A server card's cooling air runs lengthwise through a duct. This part is its front and two long sides, and the card (1.2 kg) is lifted by it.

Datum: x from the bracket, y above the finger edge, z forward of the board's back, in mm.

- It covers x 0 to 267 and y 14.65 to 111.15, seats on a frame at z 10.3, and may reach z 36.37.
- M2.5 screws come from behind, to z 15.3, at y 22 (x 15, 188, 250) and y 103.8 (x 8, 188, 244).
- Fine fins fill x 19–181, y 21.35–108.05, up to z 33.3. Foam 1.5 thick on them must be squeezed by about a third. The gap above y 108.05 must stay under 1.3.
- Coarse fins fill x 193–262, y 25.5–100.3, to the same height.
- A finger reaches past the lower edge at x 150. Behind that place a wall of the frame, x 138–162, stands in the duct up to z 34.0. It fills y 17.85 to 20.75, and beside the finger room it comes down to y 16.95. It closes the duct where the long side is cut away.
- The long sides are on view and should look finished.
- Electrical contact with the frame is required.
- 200,000 a year.

One constant section runs the whole length, so this is a 6063-T6 extrusion, sawn and milled: a channel 96.5 wide and 26 deep.

The 2.0 face ends at z 36.3. Its inside at 34.3 leaves 1.0 over the fins, which squeezes the foam by a third. The 2.1 legs leave 1.0 beside the fins at the top, under the 1.3 allowed.

Each leg is extruded with an inward lip. Milling removes the lip except for three lugs, 6 wide and 4.2 thick, at the screws. They give M2.5 threads 4.2 of length and stand clear of both sets of fins. Corners of 4.5 radius join them to the leg.

For the look, each leg gets a row of 122 flutes, 0.35 deep, cut with a 1.5 radius; 1.75 of wall remains. The finger notch interrupts the lower row. It is 21 wide at the edge and 3.2 deep, with 45° flanks. That is right through the 2.1 leg, so the frame's wall closes the duct behind it. The part is anodised, but lug faces and threads are masked to keep metal contact.

CAD program (CadQuery, mm):

```python
"""Shroud."""

import cadquery as cq

LENGTH, TOP, HEIGHT = 267, 111.15, 96.5
BOTTOM, MID = TOP - HEIGHT, TOP - HEIGHT / 2
SEAM = 10.3
FRONT = 36.3
NOTCH_X, NOTCH_W, NOTCH_H = 150, 21, 3.2  # finger room at the slot's latch, flanks at 45 degrees
FACE_T, LEG_T = 2, 2.1
FLUTES, FLUTE_PITCH, FLUTE_R, FLUTE_DEPTH = 122, 2.17, 1.5, 0.35
LUG_W, LUG_T, LUG_REACH, LUG_ROOT_R = 6, 4.2, 9.7, 4.5
ROW_LOW, ROW_HIGH = MID - 40.9, MID + 40.9
SHROUD_SCREWS = [(x, row) for row, xs in ((ROW_LOW, (15, 188, 250)), (ROW_HIGH, (8, 188, 244))) for x in xs]
M25 = 2.5


def notch_corners():
    return [(NOTCH_X + side * (NOTCH_W / 2 - rise), BOTTOM + rise) for side, rise in ((-1, -2), (1, -2), (1, NOTCH_H), (-1, NOTCH_H))]


def shroud_section():
    """The extruded channel in Y and Z, with a lip on each leg."""
    half = [(0, FRONT), (0, SEAM), (LUG_REACH, SEAM), (LUG_REACH, SEAM + LUG_T), (LEG_T, SEAM + LUG_T), (LEG_T, FRONT - FACE_T)]
    return [(BOTTOM + y, z) for y, z in half] + [(TOP - y, z) for y, z in reversed(half)]


def lip_cuts():
    """What is milled off the lips, so that a lug stays at each screw: (from x, to x, y of the leg's inside, way inward)."""
    for row, leg, way in ((ROW_LOW, BOTTOM + LEG_T, 1), (ROW_HIGH, TOP - LEG_T, -1)):
        lugs = [-20, *[x for x, y in SHROUD_SCREWS if y == row], LENGTH + 20]
        yield from ((a + LUG_W / 2, b - LUG_W / 2, leg, way) for a, b in zip(lugs, lugs[1:]))


shroud = (
    cq.Workplane("YZ")
    .polyline(shroud_section())
    .close()
    .extrude(LENGTH)
    .edges("|X and >>Z[-2]")
    .fillet(0.5)
    .edges("|X and >Z")
    .fillet(0.3)
)

for x0, x1, leg, way in lip_cuts():
    pocket = (
        cq.Workplane("XY", origin=((x0 + x1) / 2, leg + way * LUG_REACH, SEAM))
        .rect(x1 - x0, 2 * LUG_REACH)
        .extrude(LUG_T)
        .edges("|Z")
        .fillet(LUG_ROOT_R)
    )
    shroud = shroud.cut(pocket)

seam = cq.Workplane("XY", origin=(0, 0, SEAM))
shroud = shroud.cut(seam.pushPoints(SHROUD_SCREWS).circle(M25 / 2).extrude(LUG_T))

# every second flute at a time, as neighbouring circles overlap outside the legs
for side in (-1, 1):
    flutes = (
        cq.Workplane("XY", origin=(LENGTH / 2 + side * FLUTE_PITCH / 2, MID, SEAM))
        .rarray(2 * FLUTE_PITCH, HEIGHT + 2 * (FLUTE_R - FLUTE_DEPTH), FLUTES // 2, 2)
        .circle(FLUTE_R)
        .extrude(FRONT - SEAM)
    )
    shroud = shroud.cut(flutes)

notch = (
    cq.Workplane("XY", origin=(0, 0, SEAM))
    .polyline(notch_corners())
    .close()
    .extrude(FRONT - SEAM)
)

result = shroud.cut(notch)
```
